- Closes a small quadcopter's underside, carries its video board and forms the lower half of the camera's bearings.
- Datum: craft centre at ground level; y to the tail, z up.
- Chassis: 26 mm wide, y -31 to 10. Seam (y, z): 13.6 high ahead of y -29, then (-29, 8.9), (-20, 12), (6, 13), (10, 8.8).
- Fixings: a ledge 5.8 wide, front face y -29.95, top z 16; a screw boss at (0, 12), face z 5.6.
- Video board: x ±11, y -21 to 8, with an ear at x 6.8 to 11 that reaches y -27.4; underside z 7.4, holes at (±8.9, -10.6).
- Camera axis: y -42, z 13.6. Its 4 mm trunnions reach x ±10.2; from there to ±11.5 a 2.6 mm seat carries an O-ring, 2.5 × 1, which a 4.2 mm bore squeezes by 20% to hold the tilt. The trunnions' 1.2 mm keys, pointing back, stop at level. Upper bearing half: z 13.6, x ±8.5 to ±12.8, screws at (±10.65, -33.4).
- A 6.8 mm ribbon leaves forward at z 6.8; a 0.6 mm aerial leaves at (9.7, 9).
- Round window, 4.4 mm, underneath at y -15.5.
- Screws: 1.4 × 4. Yearly need: 200,000.

One thin tub can do all three jobs. It is moulded in ABS with 0.9 mm walls, which is light and still springy enough for a snap.

A 5 mm wide tab at the front reaches about 0.45 mm over the chassis ledge, and a single screw in a lug holds the rear. The tab's catching face slopes by 32°, so a firm pull frees the cover once the screw is out. Slits beside the tab let it bend.

The lower cheeks end at the tilt axis, so the camera is laid in from above, and their slots stop its keys at level. Two bosses with 1.1 mm pilots carry the board, and low ribs support its edges.

The ribbon's slot is in the front wall and the aerial's notch in the rear one. The chin is raked and the lower edges are bevelled. Two tie loops stand under the floor and end 0.8 mm or more above the ground.

The model, in FreeCAD:

```python
"""Belly cover."""

import math
import FreeCAD as App
import Part
from FreeCAD import Vector

WALL = 0.9
DRAFT = 0.7  # degrees
GAP = 0.1
SIDES = (1, -1)
SCREW_D = 1.4
SCREW_L = 4
PILOT_D, CLEAR_D, SINK_D, BOSS_D, CUP_D = 1.1, 1.6, 2.9, 3.2, 4.9
GRIP = 1.2  # what a screw passes through before its thread bites
PILOT_DEPTH = SCREW_L - GRIP + 0.6
WAIST, WAIST_FRONT, WAIST_REAR = 13, -31, 10
FLOOR = 13.6  # top of the front wall, where the chassis's floor meets it
SKIRT = [(-29, 8.9), (-20, 12), (6, 13), (WAIST_REAR, 8.8)]  # y, z of the seam with the belly cover
BELLY_LOW, BELLY_KNEE, BELLY_CHIN, BELLY_SCREW_Y = 2.8, -20.6, 5.1, 12
BELLY_SEAT = BELLY_LOW + 1.6  # seat of the belly screw's head
BILGE_X, BILGE_SLOPE = 11.7, 1.3
FACET = [(10.1, WAIST_FRONT, BELLY_CHIN), (12.2, BELLY_KNEE, 3.4), (WAIST - 0.2, WAIST_FRONT + 1, 9)]  # a clipped front corner
WINDOW_Y, WINDOW_D, WINDOW_T, WINDOW_BOSS_D = -15.5, 4.6, 1.05, (9.9, 6.8)
WINDOW_FACE = BELLY_LOW - 1.2
AERIAL_X = 9.7
LOOP_Y, LOOP_HALF, LOOP_WINDOW = ((-27.8, -25.4), (-3.2, 2.2)), (3.4, 1.7), 2.2  # front and rear tie loop
REAR_LOOP = [(-6, 3), (-3.6, 0.8), (2.8, 0.8), (4, 3)]  # y, z
CATCH_W, CATCH_ROOT, CATCH_Z, BARB, BARB_SLOPE = 5, 12.5, 16, 0.5, 32  # the belly cover's snap: its back slopes by these degrees, so that a firm pull frees it once its screw is out
TILT_Y = -42
TILT_Z = 13.6
CHEEK_X, CHEEK_R = (8.5, 12.8), 4.2
CHEEK_SCREW = (sum(CHEEK_X) / 2, -33.4)
JAW = [(TILT_Y, 10.3), (-34.6, 10.3), (WAIST_FRONT, 7.6)]  # y, z of the fork's underside
TRUNNION_D, TRUNNION_PLAY, TRUNNION_END, KEY_R, KEY_W, KEY_END = 4, 0.2, 11.5, 3.1, 1.2, 9.6
RIBBON_W = 6.8
BOARD_T = 0.8
VIDEO_Z = 7.4
VIDEO_SCREWS = ((-8.9, -10.6), (8.9, -10.6))
VIDEO_REST = (6, 7.1, 5, 7.5)
EAR_REST = (6.9, 7.9, -26, -23)


def lean(height, degrees=DRAFT):
    return height * math.tan(math.radians(degrees))


def rib(x0, x1, y0, y1, root, tip, draft=DRAFT):
    """A block drawn from the height root to the height tip, narrowing by its draft."""
    (z0, i0), (z1, i1) = sorted([(root, 0), (tip, lean(abs(tip - root), draft))])
    # A wedge tapers along y, so it is made lying down and then stood up
    block = Part.makeWedge(x0 + i0, z0, -y1 + i0, -y1 + i1, x0 + i1,
                           x1 - i0, z1, -y0 - i0, -y0 - i1, x1 - i1)
    block.rotate(Vector(0, 0, 0), Vector(1, 0, 0), 90)
    return block


def rib_pair(x0, x1, *rest):
    """A rib on the +x side and its twin on the -x side."""
    return [rib(x0, x1, *rest), rib(-x1, -x0, *rest)]


def across(points, x0, x1):
    """A side outline (y, z) drawn along x."""
    corners = [Vector(x0, y, z) for y, z in points]
    return Part.Face(Part.makePolygon(corners + corners[:1])).extrude(Vector(x1 - x0, 0, 0))


def peg(root, tip, d, tip_d=None):
    """A round boss or core pin from root to tip; with draft unless the tip's diameter is given."""
    root = Vector(*root)
    way = Vector(*tip) - root
    tip_d = d - 2 * lean(way.Length) if tip_d is None else tip_d
    if tip_d == d:
        return Part.makeCylinder(d / 2, way.Length, root, way)
    return Part.makeCone(d / 2, tip_d / 2, way.Length, root, way)


def post(at, root, tip, d, tip_d=None):
    return peg((*at, root), (*at, tip), d, tip_d)


def pilot(at, mouth, grip=GRIP):
    """The hole that a screw forms its thread in, with its lead-in."""
    return [post(at, mouth, mouth - (PILOT_DEPTH + GRIP - grip), PILOT_D, PILOT_D),
            post(at, mouth, mouth - 0.2, SCREW_D, PILOT_D)]


def counterbore(at, face, seat):
    """Room for a screw's head from a face to its seat, and the clearance hole beyond."""
    return [post(at, face, seat, SINK_D + 2 * lean(seat - face)),
            post(at, seat, seat + GRIP, CLEAR_D, CLEAR_D)]


def pair(*shapes):
    """Features of the +x side together with their mirror images."""
    return [*shapes, *(s.mirror(Vector(0, 0, 0), Vector(1, 0, 0)) for s in shapes)]


def trim(shape, point, normal, inset):
    """Cut off what lies beyond a plane that is moved inwards by the inset."""
    normal = Vector(normal).normalize()
    beyond = Part.makeBox(200, 200, 100, Vector(-100, -100, 0))
    beyond.Placement = App.Placement(point - normal * inset, App.Rotation(Vector(0, 0, 1), normal))
    return shape.cut(beyond)


def belly_skin(inset=0):
    """The belly cover's outer body: a tub with a raked chin, bevelled bilges and clipped front corners."""
    half, top = WAIST - 0.2, FLOOR + bool(inset)
    corner, knee, side = [Vector(*p) for p in FACET]
    facet = (corner, (knee - corner).cross(side - corner))
    bilge = (Vector(BILGE_X, 0, BELLY_LOW), Vector(BILGE_SLOPE, 0, -1))
    skin = rib(-half + inset, half - inset, WAIST_FRONT + inset, WAIST_REAR - 0.05 - inset, top, BELLY_LOW + inset, 0.6)
    skin = trim(skin, Vector(0, BELLY_KNEE, BELLY_LOW), Vector(0, BELLY_LOW - BELLY_CHIN, WAIST_FRONT - BELLY_KNEE), inset)
    for point, normal in (facet, bilge):
        for s in SIDES:
            skin = trim(skin, Vector(s * point.x, point.y, point.z), Vector(s * normal.x, normal.y, normal.z), inset)
    return skin.removeSplitter()


def above_belly():
    seam = [(SKIRT[0][0] - 0.05, SKIRT[0][1]), *SKIRT[1:], (40, SKIRT[-1][1])]
    return across([(-70, FLOOR), (seam[0][0], FLOOR), *((y, z - 0.05) for y, z in seam), (40, 50), (-70, 50)], -50, 50)


def on_tilt_axis(x0, x1, d):
    return peg((x0, TILT_Y, TILT_Z), (x1, TILT_Y, TILT_Z), d, d)


def bearing():
    """The bore of the +x trunnion and its friction ring, and the sector that its key swings in."""
    low, high = TILT_Z - KEY_W / 2, TILT_Z + KEY_W / 2
    sector = [(TILT_Y, low), (TILT_Y + 5, low), (TILT_Y + 5, high), (TILT_Y, high)]
    return [on_tilt_axis(CHEEK_X[0] - 1, TRUNNION_END + 0.2, TRUNNION_D + TRUNNION_PLAY),
            across(sector, CHEEK_X[0] - 1, KEY_END + 0.2).common(on_tilt_axis(0, 12, 2 * KEY_R + 0.4))]


def cheek_pocket():
    return rib(CHEEK_X[0] + 1.15, CHEEK_X[1] - 1.15, TILT_Y + 3.2, CHEEK_SCREW[1] - 2.7, TILT_Z, TILT_Z - 2.2)


def cheek():
    """The lower half of the fork's +x cheek."""
    rear = WAIST_FRONT + 0.6
    side = [(TILT_Y, TILT_Z), *JAW, (rear, JAW[-1][1]), (rear, TILT_Z)]
    half = across(side, *CHEEK_X).fuse(on_tilt_axis(*CHEEK_X, 2 * CHEEK_R)).removeSplitter()
    half = half.common(rib(*CHEEK_X, -50, -25, TILT_Z, TILT_Z - 7))
    return half.cut([*bearing(), cheek_pocket()]).removeSplitter()


def ribbon_slot():
    return rib(-RIBBON_W / 2 - 0.4, RIBBON_W / 2 + 0.4, WAIST_FRONT - 1, WAIST_FRONT + 1.7, 3, JAW[-1][1])


def belly_windows():
    """The windows over the two tie loops, and the slits beside the snap tab."""
    (y0, y1), (y2, y3) = LOOP_Y
    return [rib(-LOOP_WINDOW, LOOP_WINDOW, y0 - 0.4, y1 + 0.4, 7, 2),
            rib(-LOOP_WINDOW, LOOP_WINDOW, y2, y3, 7, 1.8),
            *rib_pair(CATCH_W / 2, CATCH_W / 2 + 1.2, WAIST_FRONT - 1, WAIST_FRONT + 2, FLOOR + 1, CATCH_ROOT, 0.5)]


def make_belly_cover():
    screw, seat = (0, BELLY_SCREW_Y), BELLY_SEAT
    window = (0, WINDOW_Y)
    belly = belly_skin().fuse([
        post(window, BELLY_LOW + GAP, WINDOW_FACE, *WINDOW_BOSS_D),
        rib(-LOOP_HALF[0], LOOP_HALF[0], *LOOP_Y[0], 5, 1, 1),
        across(REAR_LOOP, -LOOP_HALF[1], LOOP_HALF[1])]).removeSplitter()
    belly = belly.cut(belly_skin(WALL))
    belly = belly.cut(above_belly()).removeSplitter()
    belly = belly.fuse(pair(cheek())).removeSplitter()
    belly = belly.cut(pair(*pilot(CHEEK_SCREW, TILT_Z)))
    belly = belly.cut([post(window, WINDOW_FACE, WINDOW_FACE + WINDOW_T, WINDOW_D, WINDOW_D),
                       post(window, 5, WINDOW_FACE + 0.2, WINDOW_D - 1.2)])
    # Snap tab in the front wall
    face = WAIST_FRONT + WALL
    tip, heel = face + GAP + BARB, CATCH_Z - lean(GAP, BARB_SLOPE)
    tab = [(WAIST_FRONT, FLOOR), (WAIST_FRONT, CATCH_Z + 1.7), (face - 0.2, CATCH_Z + 1.7), (tip, CATCH_Z + 0.7),
           (tip, heel + lean(GAP + BARB, BARB_SLOPE)), (face, heel), (face, FLOOR)]
    belly = belly.fuse(across(tab, -CATCH_W / 2, CATCH_W / 2)).removeSplitter()
    belly = belly.cut([ribbon_slot(), *belly_windows()]).removeSplitter()
    # Screw lug and aerial notch
    belly = belly.fuse([post(screw, seat + GRIP, BELLY_LOW, CUP_D),
                        rib(-1.75, 1.75, WAIST_REAR - 0.5, BELLY_SCREW_Y, seat + GRIP, BELLY_LOW)]).removeSplitter()
    belly = belly.cut([*counterbore(screw, BELLY_LOW, seat),
                       rib(AERIAL_X - 1.1, AERIAL_X + 1.1, WAIST_REAR - 1.6, WAIST_REAR + 1, 10, 2)])
    for at in VIDEO_SCREWS:
        belly = belly.fuse(post(at, BELLY_LOW + 0.5, VIDEO_Z, BOSS_D)).removeSplitter()
        belly = belly.cut(pilot(at, VIDEO_Z, BOARD_T))
    belly = belly.fuse([*rib_pair(*VIDEO_REST, BELLY_LOW + 0.5, VIDEO_Z),
                        rib(*EAR_REST, BELLY_LOW, VIDEO_Z).common(belly_skin(WALL / 2))])
    return belly.removeSplitter()


result = make_belly_cover()
Part.show(result)
```
